- Job: one of four supports that carry a robot's cabinet above its welded steel chassis.
- Datum: top face of a 30 x 30 x 2 mm steel frame tube. The tube has a 12 mm hole through both walls, and the 3 mm steel tray under it has the same hole in line.
- Another part bolts flat against the tray's underside, so nothing may stick out there.
- A 3 mm deck plate of aluminium 5052-H32 with a 12.3 mm hole rests on top, its underside 66 mm above the datum. An M8 bolt comes down through it and reaches 10 mm below that level.
- All four tops must lie in one plane once the chassis is finished.
- Load: 530 N down or 320 N up, with 50 N sideways at the top.
- Indoors; coated together with the chassis.
- 400 a year.

The post must stand square on a thin-walled tube and end at an exact height. I turn it from S235 bar, which welds to the frame.

An 11.8 mm peg, 32.5 mm long, passes through both tube walls into the tray. It sets the position for welding and ends 0.5 mm short of the tray's underside. If the weld at the shoulder did nothing, 50 N × 66 mm on the peg would give 3,300 / 161 mm³ = 20 MPa.

The body is 20 mm across. Round the plate's 12.3 mm hole that leaves a ring of 195 mm². The bolt presses on it far harder than the cabinet does: tightened to 25 N m, it clamps with about 25,000 / (0.2 × 8) = 15,600 N, or 80 MPa, and the load adds 530 / 195 = 2.7 MPa. The plate yields at about 160 MPa, so it holds.

The M8 thread is 14 mm deep for the bolt's 10 mm. Facing and tapping wait until the frame is welded, because welding would pull four finished tops out of plane. The program draws the finished post, so I turn the body 68 mm tall and face it down to 66 mm on the frame.

The part in FreeCAD (millimetres):

```python
"""Deck post, drawn finished. Its peg passes through the tube into the tray; the body is turned 2 mm taller, and the top is faced and tapped after welding."""

import FreeCAD as App
import Part
from FreeCAD import Vector

PITCH = {3: 0.5, 4: 0.7, 5: 0.8, 6: 1, 8: 1.25, 10: 1.5}
LEAD_IN = 0.5
TRAY_Z, SHEET_T = 85, 3
TRAY_TOP = TRAY_Z + SHEET_T
TUBE = 30
TUBE_TOP = TRAY_TOP + TUBE
POST_D, POST_THREAD, DECK_PLATE_Z = 20, 14, 184
POST_L, PEG_HOLE, PEG_L = DECK_PLATE_Z - TUBE_TOP, 12, TUBE + SHEET_T - 0.5


def tapped(shape, d, depth, top):
    """A blind thread with its run-out, down from the point top."""
    down = Vector(0, 0, -1)
    thread = Part.makeCylinder(d / 2, depth, top, down)
    drill = Part.makeCylinder((d - PITCH[d]) / 2, depth + 2 * PITCH[d], top, down)
    return shape.cut(thread).cut(drill)


PEG_D = PEG_HOLE - 0.2

r, peg, c = POST_D / 2, PEG_D / 2, LEAD_IN
post = Part.makeCylinder(r, POST_L)
post = post.multiFuse([
    Part.makeCylinder(peg, PEG_L - c, Vector(0, 0, c - PEG_L)),
    Part.makeCone(peg - c, peg, c, Vector(0, 0, -PEG_L)),
]).removeSplitter()
post = tapped(post, 8, POST_THREAD, Vector(0, 0, POST_L))

result = post
Part.show(result)
```
